Design the toothed sheet that a stepper rotor's six iron cores are stacked from. Datum: shaft axis, x through the keyway's middle; mm.
- Stator: bore 36.2, teeth 0.8 wide; radial gap 0.1.
- The motor makes 200 steps a turn with four phase states, so the tooth pattern repeats every 7.2°.
- Shaft: 11.96 across, with one keyway 3 wide whose floor is 5.15 from the axis.
- The two cores beside each magnet sit in the same keyway but must stand half a tooth apart. Only one kind of sheet is wanted for both.
- Each core is 9.5 long and must hold together before it goes on the shaft. A flat, pierced end sheet closes it.
- Ring magnets 33 across lie against the cores.
- Load: 3 N·m shared by all cores, about 5 N at each sheet's key.
- 108 a motor, 3.24 million a year.

One sheet serves both kinds of core because its key is off-centre to the teeth. The tab stands 1.8° beside a tooth, a quarter of the 7.2° pitch. Turned over about the tab, a core lands 3.6° away, which is half a tooth.

The sheet is 36 across with 50 teeth. Tips are 0.8 wide, like the stator's, and the gaps 1.1 deep. Stamping in 0.5 electrical steel suits three million a year.

The bore is 12, which leaves 0.04 on the diameter for a bonding film. The tab is 2.98 wide in the 3 mm keyway, and its tip stays 0.15 off the floor, so it locates by its flanks alone.

Five half-sheared dimples, 1.5 across and 0.25 high, press into the next sheet and lock the core as the die stacks it. At radius 12.5 they lie well inside the teeth.

CAD program (FreeCAD, mm):

```python
"""Rotor sheet. Each half-sheared dimple is a pit below, and above a peg that sticks in the next sheet."""

import math
import FreeCAD as App
import Part
from FreeCAD import Vector

SHEET_T = 0.5
ROTOR_D = 36
TOOTH_W, TOOTH_FLANK = 0.8, 12  # tips are 0.35 of a pitch wide
ROTOR_TEETH, ROTOR_TOOTH_H = 50, 1.1
DIMPLES, DIMPLE_AT, DIMPLE_D, DIMPLE_H = 5, 12.5, 1.5, 0.25  # interlock a core's sheets
SEAT_D = 12
KEY_W = 3
KEY_PLAY = 0.02
KEY_AT = 5.3


def tan(degrees):
    return math.tan(math.radians(degrees))


def turned(point, degrees):
    return App.Rotation(Vector(0, 0, 1), degrees).multVec(Vector(*point))


DIMPLE_PLACES = [turned((DIMPLE_AT, 0, 0), k * 360 / DIMPLES) for k in range(DIMPLES)]


def tooth_gap(radius, pitch, depth):
    """Corners of the gap between two tapered teeth, along x. A negative depth goes toward the axis."""
    mouth = (radius * math.radians(pitch) - TOOTH_W) / 2
    lead = -math.copysign(0.3, depth)
    flank = [(radius + lead, mouth + abs(lead) * tan(TOOTH_FLANK)), (radius + depth, mouth - abs(depth) * tan(TOOTH_FLANK))]
    corners = [(x, -y) for x, y in flank] + flank[::-1]
    return corners if depth > 0 else corners[::-1]


def toothed_sheet():
    """The tab on +x stands a quarter of a pitch beside a tooth, so a core that is turned over about it is offset by half a tooth."""
    sheet = Part.makeCylinder(ROTOR_D / 2, SHEET_T)
    sheet = sheet.cut(Part.makeCylinder(SEAT_D / 2, SHEET_T))

    width = KEY_W - KEY_PLAY
    tab = Part.makeBox(KEY_W, width, SHEET_T, Vector(KEY_AT, -width / 2, 0))
    upright = [e for e in tab.Edges if e.BoundBox.ZLength > SHEET_T / 2]
    tab = tab.makeFillet(SHEET_T / 2, upright)
    sheet = sheet.fuse(tab).removeSplitter()

    corners = [Vector(x, y, 0) for x, y in tooth_gap(ROTOR_D / 2, 360 / ROTOR_TEETH, -ROTOR_TOOTH_H)]
    gap = Part.Face(Part.makePolygon(corners + corners[:1])).extrude(Vector(0, 0, SHEET_T))
    gaps = [gap.rotated(Vector(0, 0, 0), Vector(0, 0, 1), (90 + k * 360) / ROTOR_TEETH) for k in range(ROTOR_TEETH)]
    return sheet.cut(gaps)


blank = toothed_sheet()
pits = [Part.makeCylinder(DIMPLE_D / 2, DIMPLE_H, place) for place in DIMPLE_PLACES]
pegs = [pit.translated(Vector(0, 0, SHEET_T)) for pit in pits]
sheet = blank.cut(pits).fuse(pegs).removeSplitter()

result = sheet
Part.show(result)
```
